Two of these hold down the linkage of a hand jack's pump: 8,000 a year. They stand on the flat top of a steel base, one on each side of a 12 mm thick link, with 13 mm between them.

The datum is the axis of the 8 mm pin that joins link and lugs. It lies level, 19.3 mm above the base's top. At each pump stroke the link pulls upward with up to 10 kN, shared by the pair, and leans up to about 4° to one side. A yank on the lever can push the pin sideways with 1.2 kN.

Towards the reservoir, its wall is 14 mm from the pin's axis at the nearer lug. Towards the pump, the hub is 15 mm away. The pin must go in by hand after painting. Outdoor use.

Each lug carries 5 kN almost straight up, so a plain upright plate is enough. I weld it to the base and therefore take S460MC, a strong steel that welds without preheating, 5 mm thick, laser cut: a press tool for so simple an outline would not pay.

It is 19 mm wide, which stays clear of reservoir and pump hub, and its top is rounded about the pin. Beside the 8.2 mm hole, 10.8 x 5 = 54 mm² remain: 5,000/54 = 93 MPa, well under the 460 MPa yield. At the foot the full 95 mm² carries the pull into the weld at 53 MPa, and the link's lean, 360 N on each lug, adds 360 x 19.3/301 = 23 MPa of bending. A sideways yank on the lever acts along the pin and presses flat against one lug, whose section modulus that way is only 19 x 5²/6 = 79 mm³: 1,200 x 19.3/79 = 293 MPa. Together that makes 369 MPa, 4% over the 355 MPa yield of S355, so a lug in that steel would be too weak. The 460 MPa yield of S460MC leaves a fifth in hand.

The hole is drilled after cutting. At 0.2 mm over the pin's nominal size it lets the pin through both lugs even if welding has shifted them slightly.

The part in CadQuery (millimetres):

```python
"""Lug of S460MC plate, drawn lying flat: the pin's axis is Z, through the origin, and the foot lies towards -Y."""

from math import asin, cos, degrees, radians

import cadquery as cq

DECK_Z = 29
PUMP_X, PUMP_Y = -102.5, 28
PIN_Z = 89
DROOP = 3.5
SOCKET_T = 5
PIVOT = (30, 3.5)
PIN_D = 8
LINK_L = 46
LINK_W = 19
STAY_X = -72
SOCKET = cq.Location((PUMP_X, PUMP_Y, PIN_Z), (0, 1, 0), -DROOP)
PIVOT_AT = cq.Vector((SOCKET * cq.Location((PIVOT[0], 0, PIVOT[1]))).toTuple()[0])
LINK_LEAN = degrees(asin((STAY_X - PIVOT_AT.x) / LINK_L))
STAY_AT = cq.Vector(STAY_X, PUMP_Y, PIVOT_AT.z - LINK_L * cos(radians(LINK_LEAN)))

LUG_H, LOOSE_D = STAY_AT.z - DECK_Z, PIN_D + 0.2

lug = (
    cq.Workplane("XY")
    .moveTo(LINK_W / 2, 0)
    .threePointArc((0, LINK_W / 2), (-LINK_W / 2, 0))
    .lineTo(-LINK_W / 2, -LUG_H)
    .lineTo(LINK_W / 2, -LUG_H)
    .close()
    .extrude(SOCKET_T)
    .faces(">Z")
    .workplane(origin=(0, 0, SOCKET_T))
    .hole(LOOSE_D)
)

result = lug
```
